Near each end of a trunking section the outer bars swing out toward the housing's webs, and an insulating block must back each of them, at up to about 103 °C, against up to 5.5 kN in a fault; four a section make 4,800 a year. From the web's inner face and the housing's end, the bar's face lies 31.6 mm off the web up to 128 inside, slopes at 25° to 7.1 off at 76 inside, and runs on parallel. At the two earth corners the bar is bare from 28 inside inward, and its face lies 0.5 further off; at the other two a 0.5 mm liner covers it up to 135 inside. A clamping profile ends 145 inside. Jaws 5 mm off the web, from 42 above and below mid-height outward, with flanks that slope to 37 at the web, press with up to 4 kN each around 95 inside; stud heads 1.3 high stand on the web 11.5 inside, and at one corner a 20 mm earth spacer crosses 50 inside, 10 off mid-height.

The block is a wedge that insulates and carries compression at over 100 °C, so I mould it in BMC. The four corners can share one mould if every block has the spacer's pocket.

Only the slope locates the block, and it can settle 2 mm either way along the run. The pocket is therefore 24 mm across for a 20 mm spacer. The body is 72 mm high and passes between the jaws. Lugs 95 mm high and 60 long at the thick end take the jaws' force.

The thick end is cored from the web's side by six cells with walls of 4 to 5 mm. The lugs stay solid, 15.5 mm thick above and below the cells, so the section is not even: the lugs set the curing time, and the mould must stay shut for them. At the thin end a 1.5 mm rebate clears the stud heads and still leaves 4 mm of BMC between them and the bar. Epoxy fills the small gap to the bar. Draft is 1°.

The model, in FreeCAD:

```python
"""Clamp block. x = 0 is its back, 0.8 off the web's inner face; y = 0 at the housing's end, z = 0 at half height."""

import math
import FreeCAD as App
import Part
from FreeCAD import Vector

WIDTH = 132
LENGTH = 1270
END = LENGTH / 2
WALL = 3
RECESS = 17
WEB_OUT = WIDTH / 2 - RECESS
WEB_IN = WEB_OUT - WALL
BOND = 0.15  # of epoxy between an outer bar and its clamp blocks
BED = 0.8  # least epoxy paste under the tails of the clamp blocks, and the air behind them
CORE_X = WEB_IN - BED
BAR_COUNT = 5
BAR_H = 95
BAR_T = 4.76  # half-hard stock strip, 3/16 inch
BLADE_PITCH = 18
BLADE_X = (BAR_COUNT - 1) * BLADE_PITCH / 2 + BAR_T / 2  # outer faces of the outer blades
FAN_Y = END - 75  # where the offsets run out into the blades
FAN_ANGLE = 25
FAN_R = 5  # inside the bends
WRAP_T = 0.5  # two layers of polyester film with their adhesive
WRAP_W = BAR_T + 2 * WRAP_T
STACK_PITCH = WRAP_W
STACK_HALF = BAR_COUNT * STACK_PITCH / 2
STACK_L = 1000  # the lined length
LINER_T = WRAP_T
LINER_X = STACK_HALF + LINER_T
PRESS_L = STACK_L - 20  # the liners run past the sawn ends
JAW_T = 8
JAW_X = WEB_OUT - JAW_T
DRAFT = 1
BLOCK_H = 72
BLOCK_T = CORE_X - LINER_X - BOND
BLOCK_R = 3
BLOCK_WALL = 5
BLOCK_TAIL_T = CORE_X - BLADE_X - WRAP_T - BED
BLOCK_FLOAT = 2  # only its slope locates a block: it slides so far either way, until its lugs are flush with the clamping profile where the jaws bear
BARE_SHIFT = WRAP_T / math.sin(math.radians(FAN_ANGLE))  # the blocks lie so much further out along the bare earth bar's slopes
BLOCK_TOE = -BLOCK_FLOAT - 2
BLOCK_SHOULDER = FAN_Y - END - (WRAP_W / 2 + BED) * math.tan(math.radians(FAN_ANGLE / 2)) + (BED - BOND) / math.sin(math.radians(FAN_ANGLE))
BLOCK_NECK = BLOCK_SHOULDER - (BLOCK_T - BLOCK_TAIL_T) / math.tan(math.radians(FAN_ANGLE))
BLOCK_HEEL = PRESS_L / 2 + BLOCK_FLOAT - END
BLOCK_LUG_L = 60  # above and below, the jaws bear on them
BLOCK_LUG_X = JAW_X - CORE_X
BLOCK_CELL_L, BLOCK_CELL_H, BLOCK_CELL_ROWS, BLOCK_CELL_COLUMNS = 26, 18, 3, 2
BLOCK_REBATE_L, BLOCK_REBATE = 20, 1.5  # clear of the studs' heads
EARTH_Y = END - 50
EARTH_DZ = 10
EARTH_SPACER_D = 20
EARTH_POCKET = EARTH_SPACER_D + 2 * BLOCK_FLOAT  # through the clamp block


def rounded_rectangle(length, height, radius, z):
    """A wire parallel to XY, centred on the z axis."""
    arcs = []
    for i, (sx, sy) in enumerate(((1, 1), (-1, 1), (-1, -1), (1, -1))):
        centre = Vector(sx * (length / 2 - radius), sy * (height / 2 - radius), z)
        arcs.append(Part.makeCircle(radius, centre, Vector(0, 0, 1), 90 * i, 90 * i + 90))
    edges = []
    for i, arc in enumerate(arcs):
        edges += [Part.makeLine(arcs[i - 1].Vertexes[-1].Point, arc.Vertexes[0].Point), arc]
    return Part.Wire(edges)


def drafted_pad(length, height, depth, centre):
    """A rounded rectangle along y and z, drawn out along x by a signed depth, with draft."""
    inset = abs(depth) * math.tan(math.radians(DRAFT))
    pad = Part.makeLoft([
        rounded_rectangle(length, height, BLOCK_R, 0),
        rounded_rectangle(length - 2 * inset, height - 2 * inset, BLOCK_R - inset, depth),
    ], True, True)
    # x, y, z of the pad become y, z, x
    pad.Placement = App.Placement(centre, App.Rotation(Vector(1, 1, 1), 120))
    return pad


def plan_prism(points):
    """A polygon in plan, extruded by BLOCK_H both up and down."""
    corners = [Vector(x, y, -BLOCK_H) for x, y in points]
    return Part.Face(Part.makePolygon(corners + corners[:1])).extrude(Vector(0, 0, 2 * BLOCK_H))


def fan_wedge(wall=0):
    """The room for a clamp block between the web and the outer bar, less a wall on the bar's side."""
    heel, thick, thin = PRESS_L / 2 - END, BLOCK_T - wall, BLOCK_TAIL_T - wall
    slope = [(-thin, BLOCK_SHOULDER), (-thick, BLOCK_NECK)]
    wedge = plan_prism([(0, heel), (0, 0), (-thin, 0), *slope, (-thick, heel)])
    bends = [e for e in wedge.Edges
             if any(e.CenterOfMass.distanceToPoint(Vector(x, y, 0)) < 0.01 for x, y in slope)]
    return wedge.makeFillet(FAN_R, bends)


def block_cells():
    """They core the thick end of a clamp block from the web's side."""
    pitch_y, pitch_z = BLOCK_CELL_L + BLOCK_WALL, BLOCK_CELL_H + BLOCK_WALL
    cells = []
    for column in range(BLOCK_CELL_COLUMNS):
        for row in range(BLOCK_CELL_ROWS):
            y = BLOCK_HEEL + BLOCK_WALL + BLOCK_CELL_L / 2 + column * pitch_y
            z = (row - (BLOCK_CELL_ROWS - 1) / 2) * pitch_z
            cells.append(drafted_pad(BLOCK_CELL_L, BLOCK_CELL_H, -BLOCK_T, Vector(0, y, z)))
    return Part.makeCompound(cells).common(fan_wedge(BLOCK_WALL))


# A pair of these wedges backs the neck and the outer bars of each fan
back = Vector(BLOCK_LUG_X, (BLOCK_HEEL + BLOCK_TOE) / 2, 0)
pocket = Vector(BLOCK_LUG_X, EARTH_Y - END - BARE_SHIFT, -EARTH_DZ)
halves = []
for depth in (-BLOCK_T, -BLOCK_LUG_X):
    half = drafted_pad(BLOCK_TOE - BLOCK_HEEL, BLOCK_H, depth, back)
    # Pocket of the earth spacer
    mouth_r = EARTH_POCKET / 2 + abs(depth) * math.tan(math.radians(DRAFT))
    halves.append(half.cut(Part.makeCone(EARTH_POCKET / 2, mouth_r, abs(depth), pocket, Vector(depth, 0, 0))))
block = halves[0].fuse(halves[1]).removeSplitter()

# The floor of the rebate is a barrier between the flange studs and the outer bar
block = block.cut(plan_prism([
    (0, 0), (-BLOCK_REBATE, 0), (-BLOCK_REBATE, -BLOCK_REBATE_L), (0, -BLOCK_REBATE_L - BLOCK_REBATE),
]))

# Lugs
lugs = drafted_pad(BLOCK_LUG_L, BAR_H, -BLOCK_T, Vector(BLOCK_LUG_X, BLOCK_HEEL + BLOCK_LUG_L / 2, 0))
block = block.fuse(lugs).removeSplitter()
block = block.common(fan_wedge())
block = block.cut(block_cells())

result = block.removeSplitter()
Part.show(result)
```
